Job: the last gear of the drive for a floor robot's side brush, and the shaft that carries the brush. All depths run downward from the top face of the gear plate.

A 13-tooth pinion, module 0.6, shifted +0.3, drives it at a centre distance of 14.1 for a reduction of 34:13. The pinion's teeth lie between depths 13.1 and 17.7. Above them, from 9.9 to 13.1, it carries a wheel 21.2 across, which passes 3.5 from this gear's axis. The plate offers a bore of 4.15 from 0 to 5. The case's floor is at 18.5, with a bush from there to 26.4, whose bore narrows from 8.15 to 7.98. The brush's hub starts at 26.7 with a hexagonal socket, 6.1 across flats and 5.7 deep. One ST2.2 × 6.5 screw holds it from below, its head seated at depth 34.4.

The brush turns at 180 rpm with 0.03 N m, and 0.12 when it jams. Hair, grit and some damp reach the lower end. The bores are unlubricated plastic. Volume is 300,000 a year.

Running dry in plastic bores calls for acetal, and one moulding can hold gear, both journals and the drive for the brush.

The gear has 34 teeth, shifted −0.3 to suit the pinion, on a face from depth 13.6 to 17.8. A jam puts 0.12 N m / 10.2 mm = 12 N on the teeth.

Above the gear the shaft steps down to a 4 mm journal. Below, an 8 mm journal fills the bush, where the brush's side load is greatest. Shoulders stand 0.2 mm from the plate's bore and from the case's floor, so the gear floats 0.4 mm endwise and can't bind.

The lower end is a hexagon, 6 mm across flats and 5.7 mm long, which carries the torque; the screw only holds the brush on. It reaches 4.5 mm into its 1.8 mm pilot, 2.7 mm of that with full thread and the rest with its point. A 2 mm core from the top thins the shaft, and a web is left between the two holes.

The model, in CadQuery:

```python
"""Brush gear. z is the depth below the gear plate's top face, so the part is drawn upside down."""

import math
import cadquery as cq

DRAFT = 1
LEAN = 0.6  # draft of the shaft, the hexagon and the holes
PLAY = 0.2
LAND, LEAD_IN = 2.5, 0.3  # the straight part of the upper journal, and the chamfer at its tip
SMALL_PILOT = 1.8
MODULE, SHIFT, BACKLASH = 0.6, 0.3, 0.1
IDLER_TEETH = 34
OUTPUT_FACE = 4.2
FIRST_PLANE = 2.5
PLANE_STEP = 3.7
CASE_DEPTH = 18.5
HEX = 6
BRUSH_HUB_Z = (5.5, 15.5)
BRUSH_FACE_Z = 42.2


def polar(r, angle):
    return r * math.cos(math.radians(angle)), r * math.sin(math.radians(angle))


def lean(height, draft=DRAFT):
    return height * math.tan(math.radians(draft))


def evenly(count, first=0):
    return [first + 360 * k / count for k in range(count)]


def gear(teeth, z, width, shift=0, backlash=BACKLASH):
    """Involute spur teeth, 20 degrees, with one tooth on +x."""
    pressure = math.radians(20)
    pitch = MODULE * teeth / 2
    base, tip, root = pitch * math.cos(pressure), pitch + MODULE * (1 + shift), pitch - MODULE * (1.25 - shift)

    def half(r):
        roll = math.acos(min(base / r, 1))
        return math.degrees(
            (math.pi / 2 + 2 * shift * math.tan(pressure)) / teeth
            - backlash / 4 / pitch
            + math.tan(pressure) - pressure - math.tan(roll) + roll
        )

    middle = base + 0.45 * (tip - base)
    profile = cq.Workplane("XY", origin=(0, 0, z)).moveTo(*polar(root, -half(base)))
    for a in evenly(teeth):
        profile = (
            profile.lineTo(*polar(base, a - half(base)))
            .threePointArc(polar(middle, a - half(middle)), polar(tip, a - half(tip)))
            .lineTo(*polar(tip, a + half(tip)))
            .threePointArc(polar(middle, a + half(middle)), polar(base, a + half(base)))
            .lineTo(*polar(root, a + half(base)))
            .lineTo(*polar(root, a + 360 / teeth - half(base)))
        )
    return profile.close().extrude(width)


def plane(k):
    return FIRST_PLANE + k * PLANE_STEP


BRUSH_BUSH_END = BRUSH_FACE_Z - BRUSH_HUB_Z[1] - 0.3

end = BRUSH_BUSH_END + 0.3
tip = 0.5
shoulder = 5 + PLAY
gear_top = plane(3) + OUTPUT_FACE
collar_top = CASE_DEPTH - PLAY

# The journal is straight next to its shoulder, and narrows from there to its tip
journal_r = 4 / 2
tip_r = journal_r - lean(shoulder - LAND - tip - LEAD_IN)

shaft = (
    cq.Workplane("XZ")
    .polyline([
        (0, tip),
        (tip_r - LEAD_IN, tip),
        (tip_r, tip + LEAD_IN),
        (journal_r, shoulder - LAND),
        (journal_r, shoulder),
        (5.4 / 2 - lean(plane(3) - shoulder, LEAN), shoulder),
        (5.4 / 2, plane(3)),
        (5.4 / 2, gear_top),
        (11 / 2, gear_top),
        (11 / 2, collar_top),
        (8 / 2, collar_top),
        (8 / 2 - lean(end - collar_top, LEAN), end),
        (0, end),
    ])
    .close()
    .revolve(360, (0, 0, 0), (0, 1, 0))
)

hexagon = (
    cq.Workplane("XY", origin=(0, 0, end))
    .polygon(6, HEX / math.cos(math.radians(30)))
    .extrude(5.7, taper=LEAN)
)
pilot = (
    cq.Workplane("XY", origin=(0, 0, end + 5.7))
    .circle(SMALL_PILOT / 2)
    .extrude(-10.5, taper=LEAN)
)
bore = (
    cq.Workplane("XY", origin=(0, 0, tip))
    .circle(2 / 2)
    .extrude(end - 6.2 - tip, taper=LEAN)
)

result = (
    gear(IDLER_TEETH, plane(3), OUTPUT_FACE, -SHIFT)
    .union(shaft)
    .union(hexagon)
    .cut(pilot)
    .cut(bore)
)
```
